Two inductive switches watch the rim of a turning flange, and one bracket should hold both on the housing's front face. Take the flange's axis and that face as datums. Both switches have M5 × 0.5 barrels and point at the axis, 4.4 mm above the face and 12 degrees to either side of a centre line; their tips stand at radius 18.9 mm and each is locked by a nut 7 mm across flats. Cams on the flange sweep out to radius 18.25 mm at their corners. Two M2.5 threads in the face lie 22.6 mm from the axis along the centre line and 11.5 mm to either side of it. Nothing may reach the gripper, whose plane lies 9 mm above the face. There is no load beyond a pull on the leads, and 600 are needed a year.

With almost no load, what matters is space. The holder is milled from 6061-T6 square bar, tapped in a jig and hard anodised.

It follows the two switches as a shallow V, 6 mm thick and square to each barrel, so each nut seats flat. Its inner faces stand at radius 21.5 mm, 3.25 mm clear of the cams, and the inner corner is rounded to 5 mm.

Each barrel screws through the full 6 mm, which sets its distance finely before the single nut locks it. The raised part is 8 mm high. That leaves 1.1 mm of metal above the threads and 1 mm to the gripper's plane.

Beyond the switches the holder drops to a foot 2.5 mm thick. There the M2.5 cap screws sit with their heads beside the raised part, well below the gripper, and can be reached from the front.

CAD program (build123d, mm):

```python
"""Switch holder."""

from math import cos, radians, tan
from typing import NamedTuple
from build123d import *

THICK = 26
FACE = THICK / 2
SWITCH_Y = 17.4
SWITCH_SPREAD = 24                                      # degrees between the two switches; both point at the axis
HOLDER_R, HOLDER_L, HOLDER_H, HOLDER_FOOT = 24.5, 6, 8, 2.5
HOLDER_BOSS, HOLDER_SCREW_AT, HOLDER_END = 3.6, 6.5, 9.5        # outward from each switch's axis
HOLDER_FILLET = 5
PITCHES = {2.5: 0.45, 3: 0.5, 5: 0.8, 6: 1}
POINT_ANGLE = 118


class Drilling(NamedTuple):
    """A hole from its mouth along a direction. Depths are to the end of the full diameter."""
    at: tuple
    along: tuple
    d: float
    depth: float
    thread: float = 0
    thread_depth: float = 0
    flat: bool = False


def tapped(at, along, thread, thread_depth, depth, pitch=None, flat=False):
    return Drilling(at, along, round(thread - (pitch or PITCHES[thread]), 2), depth, thread, thread_depth, flat)


def drill(holes):
    """Cuts the holes from the piece that is being built."""
    foot = (Align.CENTER, Align.CENTER, Align.MIN)
    for hole in holes:
        mouth = Plane(origin=hole.at, z_dir=hole.along)
        with Locations(mouth):
            Cylinder(hole.d / 2, hole.depth, align=foot, mode=Mode.SUBTRACT)
            if hole.thread:
                Cylinder(hole.thread / 2, hole.thread_depth, align=foot, mode=Mode.SUBTRACT)
        if not hole.flat:
            with Locations(mouth.offset(hole.depth)):
                Cone(hole.d / 2, 0, hole.d / 2 / tan(radians(POINT_ANGLE / 2)), align=foot, mode=Mode.SUBTRACT)


def beside_switch(r, out, side):
    """A point of the switch holder, seen from the flange's axis: r along one switch, out away from the other."""
    return tuple(Vector(r, side * out).rotate(Axis.Z, side * SWITCH_SPREAD / 2))[:2]


PZ = (0, 0, 1)
MZ = (0, 0, -1)
SIDES = (-1, 1)


def holder_plan(out):
    """Square to each switch, and reaching so far beyond it."""
    near, far = HOLDER_R - HOLDER_L / 2, HOLDER_R + HOLDER_L / 2
    middle = lambda r: (r / cos(radians(SWITCH_SPREAD / 2)), 0)
    with BuildSketch() as sketch:
        Polygon(beside_switch(near, out, -1), beside_switch(far, out, -1), middle(far), beside_switch(far, out, 1), beside_switch(near, out, 1), middle(near), align=None)
        fillet(sketch.vertices().sort_by_distance((*middle(near), 0))[0], HOLDER_FILLET)
    return sketch.sketch


HOLDER_HOLES = [hole for side in SIDES for hole in (
    tapped((*beside_switch(HOLDER_R + HOLDER_L / 2, 0, side), SWITCH_Y - FACE), (*beside_switch(-1, 0, side), 0), 5, HOLDER_L, HOLDER_L, pitch=0.5, flat=True),
    Drilling((*beside_switch(HOLDER_R, HOLDER_SCREW_AT, side), HOLDER_FOOT), MZ, 2.9, HOLDER_FOOT, flat=True))]

with BuildPart() as part:
    extrude(holder_plan(HOLDER_END), HOLDER_FOOT, dir=PZ)
    extrude(holder_plan(HOLDER_BOSS), HOLDER_H, dir=PZ)
    drill(HOLDER_HOLES)

result = part.part
```
